Job: join a truck's sliding bumper to the skirt behind it through a compression spring, and keep that spring straight. Sizes are from the bumper's back face, with the bumper out.

- The skirt's front face is at 64, its inner face at 70.4. The stay passes through a slot there, 25 wide and 10.5 high, behind a loose washer with a 10.5 bore.
- Spring: 12.6 inside, 62 long as fitted, 32 when the bumper is home; 13 to 37 N.
- Travel: 30 backwards, with a swing of about 2°.
- An M5 x 10 screw comes through the bumper's 1.5 mm wall from the front.
- With the bumper home, a steered gearbox sweeps past 114 behind the bumper's outer position.
- The stay must never leave the slot.
- 300 a year; indoors, no greasing.

A plain round pin does all of this, so I turn it from bright 11SMnPb30 bar and leave the outside as drawn. That steel cuts and taps cleanly, and the load of 37 N asks nothing of its strength. Zinc plating keeps off rust.

At 9.525 mm the pin has about 1 mm in the slot's height and 1.5 mm all round inside the spring. It can tilt with the bumper, and the spring cannot buckle far.

It is 74 mm long. With the bumper out it still stands 3.6 mm through the skirt, so it cannot drop out of the slot. With the bumper home its end reaches 104 mm, 10 mm short of the gearbox. The rear end has a 1 mm chamfer to find washer and slot. The front end is tapped M5, 12 mm deep, for the 8.5 mm of screw that comes through the wall.

The model, in OpenSCAD:

```openscad
// Bumper stay.

$fn = 96;

eps = 0.01;

STAY_D = 9.525;
STAY_L = 74;
STAY_THREAD = 12;
STAY_PROFILE = [
    [0, 0],
    [STAY_D / 2, 0],
    [STAY_D / 2, STAY_L - 1],
    [STAY_D / 2 - 1, STAY_L],
    [0, STAY_L]
];

module bumper_stay() {
    difference() {
        rotate_extrude() polygon(STAY_PROFILE);
        translate([0, 0, -eps]) cylinder(d = 5, h = STAY_THREAD + eps);
    }
}

bumper_stay();
```
